For the main brush of a floor sweeper we buy straight strips of nylon bristle, 20 mm high from the underside of the backing. The backing is 8 mm wide and 2 mm thick, and the bristles are 4.4 mm wide where they leave it. Six strips, evenly spaced, must make a brush of 90 mm diameter. Design the body that carries them. Each end takes a plastic plug of 46 mm diameter, bonded in, with a rim of 60 mm diameter and 2 mm thickness that closes the end. The brush is 440 mm long over the rims. It turns at 1,200 rpm, and a jam can put 2.5 N m through it. Worn strips should be replaced without scrapping the body. 2,000 a year.

The section is the same from end to end, so this is an extrusion in 6063 sawn to length, with no other machining. It is 436 mm long, which leaves 2 mm at each end for the plugs' rims.

The base is a tube of 46.5 mm bore for the plugs, with a 1.6 mm wall. Six T-slots stand on it. A 90 mm brush with 20 mm strips wants the backing at about 25 mm radius, so the slot floors lie at 25.05 mm, just outside the tube wall, and the brush measures 90.1 mm.

Each slot is 8.4 mm wide and 2.4 mm high, 0.4 mm over the backing both ways, so that a 436 mm strip still slides in. The mouth is 5.2 mm, which passes the bristles and holds the 8 mm backing against the spin. The slots' walls reach a radius of about 29.5 mm, inside the plugs' 30 mm rims, so the rims shut the strips in. Changing strips means breaking one plug's bond.

The bore is 0.5 mm over the plugs, because an extruded bore of this size can come out some 0.4 mm under or over. A bore of 46 mm could end up at 45.6 mm, and a 46 mm plug wouldn't go in. At 46.5 mm the plugs have 0.1 to 0.9 mm of clearance, so they are bonded with a gap-filling epoxy while a jig centres them.

CAD program (FreeCAD, mm):

```python
"""Roller core."""

import math
import FreeCAD as App
import Part
from FreeCAD import Vector

Z = Vector(0, 0, 1)


def outline(corners):
    """A closed outline through corners (u, v) or (u, v, radius)."""
    ends = []
    for before, here, after in zip(corners[-1:] + corners[:-1], corners, corners[1:] + corners[:1]):
        corner = Vector(*here[:2])
        if len(here) > 2 and here[2]:
            back, on = ((Vector(*p[:2]) - corner).normalize() for p in (before, after))
            half = back.getAngle(on) / 2
            start, end = (corner + way * (here[2] / math.tan(half)) for way in (back, on))
            middle = corner + (back + on).normalize() * (here[2] / math.sin(half) - here[2])
            ends.append((start, middle, end))
        else:
            ends.append((corner, corner, corner))
    edges = []
    for a, b in zip(ends, ends[1:] + ends[:1]):
        if (a[2] - a[0]).Length > 1e-6:
            edges.append(Part.Arc(*a).toShape())
        if (b[0] - a[2]).Length > 1e-6:
            edges.append(Part.LineSegment(a[2], b[0]).toShape())
    return Part.Face(Part.Wire(edges))


def symmetric(half):
    """A closed outline from its half at positive u, which is mirrored across u = 0."""
    return [*half, *((-p[0], *p[1:]) for p in half[::-1])]


ROLLER_L = 440
CORE_BORE = 46.5  # extruded, it can come out 0.4 under, and must still take the plugs of 46
CORE_WALL = 1.6
STRIPS = 6
BACKING, BRISTLE_ROOT, SLOT_PLAY = (8, 2), 4.4, 0.2  # a strip's backing slides into a T-slot of the core, and the plugs shut it in
SLOT_FLOOR = CORE_BORE / 2 + CORE_WALL + SLOT_PLAY


def core(length):
    """An extruded tube with a T-slot for each strip."""
    half, mouth, roof = BACKING[0] / 2 + SLOT_PLAY, BRISTLE_ROOT / 2 + 2 * SLOT_PLAY, SLOT_FLOOR + BACKING[1] + 2 * SLOT_PLAY
    rail = [(half + CORE_WALL, SLOT_FLOOR - 2.2, 0), (half + CORE_WALL, roof + CORE_WALL, 1), (mouth, roof + CORE_WALL, 0.5), (mouth, roof, 0.4), (half, roof, 0.4), (half, SLOT_FLOOR, 0.4)]
    bar = outline([(v, u, r) for u, v, r in symmetric(rail)]).extrude(Z * length)
    bars = [bar.rotated(Vector(0, 0, 0), Z, i * 360 / STRIPS) for i in range(STRIPS)]
    body = Part.makeCylinder(CORE_BORE / 2 + CORE_WALL, length).multiFuse(bars).removeSplitter()
    return body.cut(Part.makeCylinder(CORE_BORE / 2, length))


result = core(ROLLER_L - 4)
Part.show(result)
```
